- Closes a toy's gearbox from above, holds the motor down and steadies three upright shafts.
- Datum: drive spindle's axis, x forward, y left; heights from the joint with the lower half.
- Lower half's rim, 1.3 thick, outer corners: (-25, -13.1), (-17.7, -20.8), (1, -20.8), (10, -9), (10, 6), (-1.4, 14), (-1.4, 29.5), (-25, 29.5). Screw bosses at (2.6, 22.5) and (6, -21), for 2.3 x 8 thread-forming screws.
- Motor: can 20.1, flats 15.1, axis along y at x -13.2, height 0, from y 3 to 28; tags reach y 31. Bosses 6.1 across on its ends reach y 1.4 and 29.5; its 2 mm shaft reaches y -6, with a pinion 5.2 across from y 0.3 to -3.3.
- Spindle: 2 mm, turning, top at 4.7; its gear's hub at -0.2.
- Fixed 2 mm pins: (-13.18, -9.94), top 4.5, gear hub at -0.15, gear's rim 17.5 across from -4.3 to -1.65; (-3.23, -9.94), top 3.8, gear hub 4.6 across at -4.7.
- Each hub may carry a moulding mark, within 3.6 across and 0.6 high.
- Hull deck: height 10.8.
- 100,000 a year.

The spindle turns in this cover, so it is moulded in acetal and needs no bushes. It parts on the motor's axis, where the can is widest, so each half of the case simply drops over it.

The lid has 1.3 walls and ends 8.9 up, 1.9 below the deck. The roof and two ribs hold the can with 0.05 of play, and an opening behind it lets the tags out.

Three bosses, 5.2 across, reach down to the joint. Their bores are 2.15 for the turning spindle and 2.06 for the fixed pins. The boss faces stand 0.2 and 0.15 above the hubs of the two tall gears, and so limit their end play. The middle gear sits lower, so a rib reaches down to 0.2 above its hub. A recess of 3.6 x 0.6 in each boss clears the moulding marks, which would otherwise use up that play. On the middle gear's hub, though, a mark 0.6 high would reach -4.1 and strike the next gear's rim, which starts at -4.3. That gear must carry its mark on its toothed disc instead, whose top is at -5.3, and over 4 from the pin's axis, clear of the rib. Even lifted by 0.2, the mark then reaches only -4.5. The bosses are cored from above to avoid sinks.

Two ears, 1.5 thick, take the screws.

CAD program (build123d, mm):

```python
"""Gearbox cover. The spindle's axis stands at x = 25, y = 0, and the joint with the lower half lies at z = 29.7."""

import math
from build123d import *

WALL = 1.5
THIN = 1.2  # wall of small pieces and ribs
DRAFT = 1.0
RIB_DRAFT = 0.6
PLAY = 0.1
CLEAR_D = 2.5
SHAFT_D = 2.0
RUN_D = 2.15
TURRET_X = 25
WHEEL_D = 16
AXLE_Z = WHEEL_D / 2
MODULE = 0.5
CROWN_PINION = 10
MIDDLE_TEETH = 30
MIDDLE_PINION = 12
SPINDLE_TEETH = 30
MITRE_TOE = 2.4
MIDDLE_ANGLE = 252
SPINDLE_AT = (TURRET_X, 0)
CLOSED_UP = 0.05  # off each centre distance, since the play on the shafts lets the gears part
MIDDLE_REACH = MODULE * (MIDDLE_PINION + SPINDLE_TEETH) / 2 - CLOSED_UP
MIDDLE_AT = (TURRET_X + MIDDLE_REACH * math.cos(math.radians(MIDDLE_ANGLE)), MIDDLE_REACH * math.sin(math.radians(MIDDLE_ANGLE)))
CROWN_AT = (MIDDLE_AT[0] - MODULE * (CROWN_PINION + MIDDLE_TEETH) / 2 + CLOSED_UP, MIDDLE_AT[1])
CASE = [(0, -13.1), (7.3, -20.8), (26, -20.8), (35, -9), (35, 6), (23.6, 14), (23.6, 29.5), (0, 29.5)]
CASE_WALL = 1.3
CASE_BOSSES = [(27.6, 22.5), (31, -21)]
GEAR_LOW = 19.1
MIDDLE_TOP = 25
CROWN_LOW = 21.9
MOTOR_Z, MOTOR_Y = 29.7, 3  # its axis, and its front face
MOTOR_D = 20.1
MOTOR_FLATS = 15.1
MOTOR_L = 25
MOTOR_BOSS = 6.1
MOTOR_RIBS = (10.5, 19.5)
PIN_L = 16
SHAFT_BOSS_D, GATE_ROOM_D, GATE_ROOM = 5.2, 3.6, 0.6  # the cover's bosses, and the recess in each that clears the gate on its gear's hub
GEAR_PINS = [(CROWN_AT, CROWN_LOW - 0.02, 18.2), (MIDDLE_AT, GEAR_LOW - PLAY, 17.5)]  # place, the boss that the gear rests on, the pin's foot
SPINDLE_LOW, SPINDLE_L = AXLE_Z + MITRE_TOE, 24
SHAFT_R = SHAFT_D / 2
TOP = Plane.XY
SIDE = Plane.XZ


def lean(height, draft):
    return abs(height) * math.tan(math.radians(draft))


def polar(radius, degrees, centre=(0, 0)):
    return centre[0] + radius * math.cos(math.radians(degrees)), centre[1] + radius * math.sin(math.radians(degrees))


def oblong(x0, x1, y0, y1):
    return [(x0, y0), (x1, y0), (x1, y1), (x0, y1)]


def flipped(points, side=-1):
    return [(side * a, b) for a, b in points]


def whole(half):
    """The symmetric outline of which this is one side."""
    return half + [p for p in flipped(half[::-1]) if p[0]]


def shrunk(points, by):
    """The outline with every side moved inward."""
    corners = [Vector(p) for p in points]
    turn = math.copysign(1, sum(a.cross(b).Z for a, b in zip(corners, corners[1:] + corners[:1])))
    normals = [Vector(0, 0, turn).cross(b - a).normalized() for a, b in zip(corners, corners[1:] + corners[:1])]
    moved = [p + (m + n) * (by / (1 + m.dot(n))) for p, m, n in zip(corners, normals[-1:] + normals, normals)]
    return [(p.X, p.Y) for p in moved]


def stack(plane, *levels):
    """A ruled loft through (height, outline) levels."""
    return Solid.make_loft([Wire.make_polygon([plane.from_local_coords((*p, h)) for p in points]) for h, points in levels], ruled=True)


def pad(plane, points, root, tip, draft=DRAFT):
    """The outline at its root, narrowing toward its tip."""
    return stack(plane, (root, points), (tip, shrunk(points, lean(tip - root, draft))))


def rib(plane, points, tip, root, draft=RIB_DRAFT):
    """The outline at its tip, widening toward its root."""
    return pad(plane, points, tip, root, -draft)


def turned(plane, at, profile):
    """A body of revolution about the plane's normal, from its closed (radius, height) profile."""
    points = [plane.from_local_coords((at[0] + r, at[1], h)) for r, h in profile]
    return Solid.revolve(Face(Wire.make_polygon(points)), 360, Axis(plane.from_local_coords(at), plane.z_dir))


def post(plane, at, d, tip, root, draft=RIB_DRAFT):
    """A round post of diameter d at its tip."""
    return turned(plane, at, [(0, tip), (d / 2, tip), (d / 2 + lean(root - tip, draft), root), (0, root)])


def bore(plane, at, mouth, end, d, draft=0):
    """A cored hole with a lead-in at its mouth, of diameter d at its end."""
    way, r = math.copysign(1, end - mouth), d / 2 + lean(end - mouth, draft)
    return turned(plane, at, [(0, mouth - way), (r + 0.3, mouth - way), (r + 0.3, mouth), (r, mouth + way * 0.4), (d / 2, end), (0, end)])


CASE_TOP = MOTOR_Z + MOTOR_FLATS / 2 + 0.05 + CASE_WALL


def motor_ribs(root):
    cradle = [rib(TOP, oblong(0.6, CASE[6][0] - 0.6, y - 0.6, y + 0.6), MOTOR_Z, root) for y in MOTOR_RIBS]
    return [*cradle, rib(TOP, oblong(0.6, CROWN_AT[0] + 4.6, MOTOR_Y - 1.4, MOTOR_Y - 0.15), MOTOR_Z, root)]


def motor_room():
    at, back = (CROWN_AT[0], MOTOR_Z), MOTOR_Y + MOTOR_L
    can = post(SIDE, at, MOTOR_D + 0.1, -MOTOR_Y - 1, -back + 1, 0) & pad(TOP, oblong(-5, 30, 0, 40), MOTOR_Z - MOTOR_FLATS / 2 - 0.05, MOTOR_Z + MOTOR_FLATS / 2 + 0.05, 0)
    tags = [(at[0] + x, at[1] + z) for x, z in whole([(7.4, -3.3), (7.8, 0), (7.4, 3.3)])]
    return [can, post(SIDE, at, MOTOR_BOSS + 0.1, 0, -MOTOR_Y, 0), pad(SIDE, tags, -back + 1, -back - 3, 0)]


def case_lid(inset):
    return pad(TOP, shrunk(CASE, inset), MOTOR_Z, CASE_TOP - inset, RIB_DRAFT)


roof = CASE_TOP - CASE_WALL
shafts = [(SPINDLE_AT, RUN_D, SPINDLE_LOW + SPINDLE_L + 0.4), *((at, SHAFT_D + 0.06, foot + PIN_L + 0.2) for at, _, foot in GEAR_PINS)]
with BuildPart() as cover:
    add(case_lid(0))
    with BuildSketch(TOP.offset(MOTOR_Z)):
        for at, angle in zip(CASE_BOSSES, (180, 142)):
            with Locations(polar(1.5, angle, at)):
                SlotCenterToCenter(3, 5.6, rotation=angle)
    extrude(amount=WALL)
    add(case_lid(CASE_WALL), mode=Mode.SUBTRACT)
    add([*motor_ribs(roof + 0.2), *(post(TOP, at, SHAFT_BOSS_D, MOTOR_Z, roof + 0.2) for at, _, _ in shafts)])
    add(Pos(MIDDLE_AT) * rib(TOP, oblong(SHAFT_R + 0.4, 3.6, -THIN / 2, THIN / 2), MIDDLE_TOP + 2 * PLAY, roof + 0.2))  # holds the middle gear down
    add(motor_room(), mode=Mode.SUBTRACT)
    add([post(TOP, at, GATE_ROOM_D, MOTOR_Z + GATE_ROOM, MIDDLE_TOP) for at, _, _ in shafts], mode=Mode.SUBTRACT)
    add([bore(TOP, at, MOTOR_Z + GATE_ROOM, end, d) for at, d, end in shafts], mode=Mode.SUBTRACT)
    add([post(TOP, at, 2, end + 1, CASE_TOP + 1, 3) for at, _, end in shafts], mode=Mode.SUBTRACT)  # cores the bosses
    add([post(TOP, at, CLEAR_D, MOTOR_Z - 1, MOTOR_Z + 2, 0) for at in CASE_BOSSES], mode=Mode.SUBTRACT)

result = cover.part
```
